Inside a robot joint, a thin gear cup is clamped to its output hub. We need the clamping piece inside the cup. Zero is the inner face of the cup's boss, plus is toward the motor.

- The boss is 27.2 mm across. Cup and hub share a 10 mm bore down to −6.1, and must be centred on each other.
- Six M5 screws on a 19 mm circle come from outside; their tips reach +6.3. Two 3 mm pins on a 21.5 mm circle, midway between screws, reach +2.3.
- A 5 mm cable tube is glued in with its foot at 0, and its cores pass on outward in a 2.4 mm bunch.
- The rotor's 8 x 16 x 5 bearing slides in at +11.8 to +16.8, on a 0.9 mm shim. It pushes toward zero with 53 N.
- A gear part turns from +17.8 up; the cup is 41 mm wide inside.
- Peak torque is 45 N m. Grease must not escape.
- Thirty a year.

Three things have to share one axis here: the cup in its hub, the cable tube and the rotor's bearing. A single turned piece does all three. A 9.97 mm spigot, 5.8 mm long, centres the cup and hub. A 5.03 mm bore takes the tube down to a shoulder at zero, below which a 4.5 mm way lets the cores on. A 16.03 mm seat lets the bearing slide.

The body matches the boss at 27.2 mm, so it presses on the whole face but for a 0.4 mm chamfer at the rim. It is 10.9 mm long, and its floor carries the shim. A 20 mm neck, 2 mm thick round the bearing, stops 1 mm short of the turning gear part.

The screws engage only 6.3 mm, so I use C45 steel, in which that is enough for M5. Their holes are blind, as are the 3 mm deep pockets for the pins, and the tube's glue fills the gap round it, which keeps the grease in.

The model, in CadQuery:

```python
"""Large cup nut. Plus z is toward the motor; the brief's zero, the inner face of the cup's boss, lies at z = -17.8."""

import cadquery as cq

PITCH = 0.8  # M5
SEAT, WIDTH = 16, 5  # 688 bearing: outside, width
SLIP = 0.03
TUBE_D = 5
NUT_BORE = 4.5
FRONT_BEARING_Z = -6
WAVE_WASHER = 0.9
DOWEL_ANGLE = 30  # midway between two of the cup's screws

CUP_DEPTH, BOSS_D, BOSS_H, CUP_BORE = 21.4, 27.2, 3.6, 10
SCREW_PCD, SCREW, SCREW_LENGTH = 19, 5, 16
DOWEL_PCD, DOWEL_D = 21.5, 3
HUB_FLOOR, WEB = 2.5, 3.6

hub_low = -CUP_DEPTH - HUB_FLOOR
web_low = hub_low - WEB
nut_low = BOSS_H - CUP_DEPTH

# The cup nut clamps the flexspline's boss and centres it in the hub. The rotor's front bearing slides in it, and the cable tube stands on its shoulder.
way, bore, spigot = NUT_BORE / 2, (TUBE_D + SLIP) / 2, (CUP_BORE - SLIP) / 2
boss, neck, slide = BOSS_D / 2, SEAT / 2 + 2, (SEAT + SLIP) / 2
low, floor, top = hub_low + 0.3, FRONT_BEARING_Z - WAVE_WASHER, FRONT_BEARING_Z + WIDTH

profile = [
    (way, low),
    (spigot - 0.3, low),
    (spigot, low + 0.3),
    (spigot, nut_low),
    (boss - 0.4, nut_low),
    (boss, nut_low + 0.4),
    (boss, floor - 0.4),
    (boss - 0.4, floor),
    (neck, floor),
    (neck, top - 0.3),
    (neck - 0.3, top),
    (slide + 0.3, top),
    (slide, top - 0.3),
    (slide, floor),
    (bore + 0.3, floor),
    (bore, floor - 0.3),
    (bore, nut_low),
    (way, nut_low),
]
piece = cq.Workplane("XZ").polyline(profile).close().revolve(360, (0, 0), (0, 1))


def drill(points):
    """A drill's solid from its half section (r, z), with z along the hole."""
    return cq.Workplane("XZ").polyline(points).close().revolve(360, (0, 0), (0, 1)).val()


# threads stand at their major diameter
thread = round(web_low + SCREW_LENGTH - nut_low + 1.5 * PITCH, 1)
depth = thread + 2 * PITCH
tap_d = SCREW - PITCH
tap = drill([
    (0, -0.01),
    (SCREW / 2, -0.01),
    (SCREW / 2, thread),
    (tap_d / 2, thread),
    (tap_d / 2, depth),
    (0, depth + 0.3 * tap_d),
])
cup_screws = (
    cq.Workplane("XY", origin=(0, 0, nut_low))
    .polarArray(SCREW_PCD / 2, 0, 360, 6)
    .eachpoint(lambda loc: tap.moved(loc), useLocalCoordinates=True)
)

dowel_hole = DOWEL_D + 0.2
dowel = drill([(0, -0.01), (dowel_hole / 2, -0.01), (dowel_hole / 2, 3), (0, 3 + 0.3 * dowel_hole)])
cup_dowels = (
    cq.Workplane("XY", origin=(0, 0, nut_low))
    .polarArray(DOWEL_PCD / 2, DOWEL_ANGLE, 360, 2)
    .eachpoint(lambda loc: dowel.moved(loc), useLocalCoordinates=True)
)

result = piece.cut(cup_screws).cut(cup_dowels)
```
